- Sits on the claw servo of a small robot arm and opens and shuts the fingers.
- Datum: the servo's axis, with z = 0 at the underside of the fingers, which swing over this gear. The servo's collar ends there too.
- Mating gear: module 1.25, a sector with 6 teeth of a 19-tooth wheel, 20° pressure angle, centre 21.25 mm away, teeth from z = -0.6 to -6.2. With the fingers shut, one tooth points at the servo's axis.
- Ratio 15:19; the servo turns 54° in all.
- The servo's own horn must drive it, uncut: hub 7.2 mm, one arm 18 mm long tapering from 5.4 to 3.4 mm, lying between z = -2.7 and -4.2.
- Torque 0.05 N·m for long, 0.15 at stall.
- Students have to mesh it in the right position.
- 50 a year, dry.

The ratio gives 15 teeth at module 1.25, a pitch radius of 9.4 mm. At stall a tooth carries 0.15 / 0.0094 = 16 N. Over a 3.6 mm face that is about 12 MPa at the root, which printed PLA takes when the layers lie flat in the gear.

The top sits at z = -0.7, clear of the fingers and the servo's collar. The horn's hub goes into a 7.4 mm bore and is glued. The horn's arm lies in a slot 1.6 mm deep, open to the underside, so torque passes through the arm's flanks as well as the glue.

At 18 mm the arm is longer than the gear's 10.6 mm tip radius and sticks out past the teeth. I point it about 116° away from the mating gear. With only 54° of travel it never gets there, and the teeth that the slot weakens never mesh.

A small peg on the underside marks how the gear is to be meshed: with the fingers shut, the fourth gap from the peg, counted away from the slot, takes the mating tooth that points at the servo's axis. It is printed with slot and peg up.

The part in CadQuery (millimetres):

```python
"""Pinion. z = 0 is its top, 0.7 below the underside of the fingers; seen from above, the mating gear lies 26.2 degrees clockwise from +x."""

import math
import cadquery as cq

PLAY = 0.3  # between printed pieces that run on each other
PUSH = 0.2  # between printed pieces that are pushed together
SERVO_UP = 6.8
SERVO_EAR_T = 2.5
SERVO_COLLAR_H = 4
SPLINE_H = 3
HORN_HUB_D = 7.2
HORN_T = 1.5
HORN_WEB = 1.2
HORN_REACH = 18
HORN_ROOT_W = 5.4
HORN_TIP_W = 3.4
SPLINE_TOP = SERVO_UP + SERVO_COLLAR_H + SPLINE_H
HORN_TOP = SPLINE_TOP + HORN_WEB
CLAW_TOP = -10.3
CLAW_T = 5
MODULE, BACKLASH, PINION_TEETH, GEAR_TEETH, FINGER_TEETH = 1.25, 0.15, 15, 19, 15
FINGER_T = 3
PINION_T = 3.6
PINION_DROP = 0.7
PINION_PEG_D, PINION_PEG_H, PINION_PEG_CIRCLE, PINION_PEG_TOOTH = 2.2, 2.4, 8.2, 11
FINGER_Y = MODULE * FINGER_TEETH / 2
GEAR_CENTRES = MODULE * (PINION_TEETH + GEAR_TEETH) / 2
MESH_ANGLE = math.degrees(math.asin(FINGER_Y / GEAR_CENTRES))
FINGER_Z = CLAW_TOP - CLAW_T - PLAY - FINGER_T
CLAW_HORN_ANGLE = 218


def polar(r, angle, start=(0, 0)):
    return (start[0] + r * math.cos(math.radians(angle)), start[1] + r * math.sin(math.radians(angle)))


def horn_arm(play=0):
    """Corners of the band between the tangents of the arm's root and tip circles."""
    ra, rb = HORN_ROOT_W / 2 + play, HORN_TIP_W / 2 + play
    tip = polar(HORN_REACH - HORN_TIP_W / 2, CLAW_HORN_ANGLE)
    side = math.degrees(math.acos((ra - rb) / math.hypot(*tip)))
    return [
        polar(ra, CLAW_HORN_ANGLE - side),
        polar(rb, CLAW_HORN_ANGLE - side, tip),
        polar(rb, CLAW_HORN_ANGLE + side, tip),
        polar(ra, CLAW_HORN_ANGLE + side),
    ]


def gear_outline(teeth, first):
    """Involute teeth of 20 degrees, the first one at that angle."""
    pitch_r = MODULE * teeth / 2
    base_r, root_r, tip_r = pitch_r * math.cos(math.radians(20)), pitch_r - 1.25 * MODULE, pitch_r + MODULE
    involute = lambda r: math.sqrt((r / base_r) ** 2 - 1) - math.acos(base_r / r)
    half = lambda r: math.degrees((math.pi * MODULE / 2 - BACKLASH) / (2 * pitch_r) + involute(pitch_r) - involute(max(r, base_r)))
    step = 360 / teeth
    outline = cq.Workplane("XY").moveTo(*polar(root_r, first - step / 2))
    for k in range(teeth):
        at = lambda r, side: polar(r, first + k * step + side * half(r))
        outline = (
            outline.lineTo(*at(root_r, -1))
            .lineTo(*at(base_r, -1))
            .threePointArc(at(pitch_r, -1), at(tip_r, -1))
            .threePointArc(at(tip_r, 0), at(tip_r, 1))
            .threePointArc(at(pitch_r, 1), at(base_r, 1))
            .lineTo(*at(root_r, 1))
            .lineTo(*polar(root_r, first + (k + 0.5) * step))
        )
    return outline.close()


first = 180 / PINION_TEETH - MESH_ANGLE
horn_face = CLAW_TOP + SERVO_EAR_T - HORN_TOP + HORN_T - (FINGER_Z - PINION_DROP)

# the arm of the SG90 horn lies in this slot, its hub is glued in
slot = cq.Workplane("XY", origin=(0, 0, horn_face)).polyline(horn_arm(PUSH / 2)).close().extrude(-PINION_T)

# marks how it meshes
peg = (
    cq.Workplane("XY", origin=(0, 0, -PINION_T))
    .moveTo(*polar(PINION_PEG_CIRCLE, first + PINION_PEG_TOOTH * 360 / PINION_TEETH))
    .circle(PINION_PEG_D / 2)
    .extrude(-PINION_PEG_H)
)

result = (
    gear_outline(PINION_TEETH, first)
    .extrude(-PINION_T)
    .cut(slot)
    .union(peg)
    .faces(">Z")
    .workplane(origin=(0, 0, 0))
    .hole(HORN_HUB_D + PUSH)
)
```
